Two identical slits, one where light enters a spectrophotometer's grating room and one where it leaves, decide how narrow a band of wavelengths reaches the sample. That makes 4,000 a year.

- Band: 3 nm at most, with something in hand for the grating's aberrations. At the exit slit the spectrum is spread at up to 6.7 nm per mm, sideways.
- The light that is used leans up to 1 in 10 to either side.
- Seat: an upright plastic wall with a notch for the beam. The notch starts 6 mm below the beam's centre, is 10 wide there and 10.7 at its open top. A rib of the room's lid covers its topmost 4; the rest, but for the slit, must be closed.
- A sill lies 13.5 below the beam's centre, and two ribs at the sides stand 18.2 apart at their closest. The room's lid is 14 above the beam.
- The entrance slit takes the focused image of a 20 W halogen or 30 W deuterium lamp.
- Light that misses the opening must not be thrown back.

The opening is 0.3 mm wide, which passes 0.3 × 6.7 = 2.0 nm. A width of 0.45 would use up the whole 3 nm and leave nothing for aberrations. The opening is 3 high.

The plate has to be thin. Light leans by 1 in 10, so sheet 1 mm thick would shade 0.1 of the 0.3 from the outermost rays. Foil of 0.1 shades 0.01. At that thickness stainless 304 is nearly three times as stiff as aluminium, and it stands the lamp's image. It is laser cut, then blackened so that it doesn't reflect stray light.

The outline is 18 × 27, with corners of 1. The width drops between the ribs with little play, which centres the opening sideways. With the foil on its sill, half the height brings the opening level with the beam, and the top stays 0.5 below the lid, behind its rib. The foil laps the notch by more than 3.5 at each side, where it is bonded.

CAD program (build123d, mm):

```python
"""Slit."""

from build123d import *

DRAFT = 1
SLIT = (0.3, 3)
PLATE = (18, 8)
PLATE_H = 27
FOIL = 0.1


def outline(points, r=0):
    wire = Wire.make_polygon(points)
    face = Face(wire.fillet_2d(r, wire.vertices()) if r > 0 else wire)
    return face if face.normal_at().Z > 0 else outline(points[::-1], r)


def rect(x0, x1, y0, y1, r=0, grow=0):
    return outline([(x0 - grow, y0 - grow), (x1 + grow, y0 - grow), (x1 + grow, y1 + grow), (x0 - grow, y1 + grow)], r and r + grow)


def patch(x, y, length, width, r=0, grow=0):
    return rect(x - length / 2, x + length / 2, y - width / 2, y + width / 2, r, grow)


def drafted(face, z0, z1, draft=DRAFT):
    """The outline drawn from level z0 to z1, narrowing on the way by the draft."""
    solid = Solid.extrude(face.face().moved(Pos(0, 0, z0)), (0, 0, z1 - z0))
    sides = [f for f in solid.faces() if abs(f.normal_at().Z) < 0.5]
    return solid.draft(sides, Plane((0, 0, z0), z_dir=(0, 0, z1 - z0)), draft) if draft else solid


def pad(face, z0, z1, draft=0):
    add(drafted(face, z0, z1, draft))


with BuildPart() as p:
    pad(patch(0, 0, PLATE[0], PLATE_H, 1) - patch(0, 0, *SLIT), 0, FOIL)

result = p.part
```
